For the upper cover of a pocket knife we want a gold ornament that looks like three cords laid side by side across the handle. 20,000 a year, and gold all through is beyond the budget.

Datum: the cover's back, z outward, y across. The cover has a cross groove 4.2 mm wide. Its floor is an arc of 17.5 mm radius with its top at z = 2.0, and it turns down at y = ±6.15 with 1 mm corners. On the -y side the ornament should run down to z = -1.65, where it meets its counterpart. On the +y side scissors swing out, so nothing may pass below z = 0.

The cover's ridges reach z = 2.48, and the knife's slip case allows z = 3.85. It rubs on cloth and skin every day and must have no sharp edge.

Three rounded cords that wrap over two corners are hard to strike or bend from strip without flattening them. Investment casting gives them whole. The metal is brass, plated with white bronze and then gold, so the white bronze keeps the brass from creeping into the gold. Nickel would do that too, but this gold will wear on skin, and bare nickel can cause a rash.

The band is 4.0 mm wide, which leaves 0.1 mm of glue on each side of the groove. Its inside follows the floor's arc, with legs at y = ±6.25 for the same gap. One leg runs down to z = -1.65, while the other ends at the cover's back, so the scissors' way stays open. At that short leg's end the cords stand bare 0.5 to 0.6 mm past the cover's side at y = 7.0, and a square cut would leave them a sharp rim. So each cord's rim is rounded there to a radius of 0.3 mm. What stays square lies inside the cover's side.

Each cord has a radius of 0.75 mm. They stand 1.25 mm apart and merge at their feet on a solid base, so no deep slit is left to trap dirt or starve the plating. The outer cords are 1.25 mm high. The middle one is lifted 0.1 mm and lies 3 degrees askew. The top, at z = 3.35, stays 0.5 mm inside the slip.

The model, in CadQuery:

```python
"""Top band. Half of the triple band; the middle strand crosses a little askew."""

from math import sqrt
import cadquery as cq

WIDTH = 14
SCALE_T, CROWN_R = 2.5, 18
BAND_W = 4
BAND_T = 1.25
STRAND_R, STRAND_SKEW, STRAND_LIFT = 0.75, 3, 0.1
BAND_SUNK, BAND_SIDE_SUNK, BAND_SEAT_R = 0.5, 0.75, 1  # the band's groove
SPRING_T = 1.15
LINER_T = 0.5
BACK = SPRING_T + LINER_T  # from the middle of the handle to the back of a scale
END_R, END_SUNK, END_H = 0.3, 0.1, 0.25  # the cords' rim at the short leg's end, rounded from just inside the cover's side outward, and the height of the cut
END_OVER = 0.01  # the rounding tool is this much larger than a cord, so that it crosses the cord's surface and doesn't graze it


def band_seat():
    """The line on which a band half lies, in y and z: from the seam with its counterpart on the -y side over to the cover's back on the +y side."""
    y, top, radius = WIDTH / 2 - BAND_SIDE_SUNK, SCALE_T - BAND_SUNK, CROWN_R - BAND_SUNK
    # the rounded corners: their centre's height over the crown's centre, and where they meet the crown
    rise = sqrt((radius - BAND_SEAT_R) ** 2 - (y - BAND_SEAT_R) ** 2)
    ratio = radius / (radius - BAND_SEAT_R)
    z = top - radius + rise
    crown_y, crown_z = (y - BAND_SEAT_R) * ratio, top - radius + rise * ratio
    return (
        cq.Workplane("YZ")
        .moveTo(-y, -BACK)
        .lineTo(-y, z)
        .tangentArcPoint((-crown_y, crown_z), relative=False)
        .threePointArc((0, top), (crown_y, crown_z))
        .tangentArcPoint((y, z), relative=False)
        .lineTo(y, 0)
        .wire()
        .val()
    )


def cord_end(x, height, over=END_OVER):
    """What is left of a cord at the short leg's end: a round bar with a rounded rim."""
    return (
        cq.Workplane("XY", origin=(x, WIDTH / 2 - BAND_SIDE_SUNK + height, -over))
        .circle(STRAND_R + over)
        .extrude(1)
        .faces("<Z")
        .edges()
        .fillet(END_R)
    )


path, base = band_seat(), BAND_T - STRAND_R
foot = cq.Plane(origin=(0, BAND_SIDE_SUNK - WIDTH / 2, -BACK), xDir=(1, 0, 0), normal=(0, 0, -1))

# the middle strand, flat underneath
middle_y = base + STRAND_LIFT
half_chord = sqrt(STRAND_R**2 - (middle_y - base / 2) ** 2)
middle = (
    cq.Workplane(foot)
    .moveTo(half_chord, base / 2)
    .threePointArc((0, middle_y + STRAND_R), (-half_chord, base / 2))
    .close()
    .sweep(path)
)

# the outer strands on their base, with a web between them
strand_x = BAND_W / 2 - STRAND_R
web_y = base + STRAND_R / 3
web_x = strand_x - sqrt(STRAND_R**2 - (web_y - base) ** 2)
band = (
    cq.Workplane(foot)
    .moveTo(-BAND_W / 2, 0)
    .lineTo(BAND_W / 2, 0)
    .lineTo(BAND_W / 2, base)
    .threePointArc((strand_x, base + STRAND_R), (web_x, web_y))
    .lineTo(-web_x, web_y)
    .threePointArc((-strand_x, base + STRAND_R), (-BAND_W / 2, base))
    .close()
    .sweep(path)
    .union(middle.rotate((0, 0, 0), (0, 0, 1), -STRAND_SKEW))
)

# the short leg's bare end: all that lies outside the three rounded cords goes. The block starts above the bars' flat ends,
# and the middle bar is a little larger, so that neighbouring roundings cross at a clear angle and off the cords' valley
waste = (
    cq.Workplane("XY", origin=(0, WIDTH / 2 - END_SUNK, -END_OVER / 2))
    .box(2 * BAND_W, 1, END_H, centered=(True, False, False))
    .cut(cord_end(-strand_x, base))
    .cut(cord_end(strand_x, base))
    .cut(cord_end(0, middle_y, 2 * END_OVER).rotate((0, 0, 0), (0, 0, 1), -STRAND_SKEW))
)

result = band.cut(waste)
```
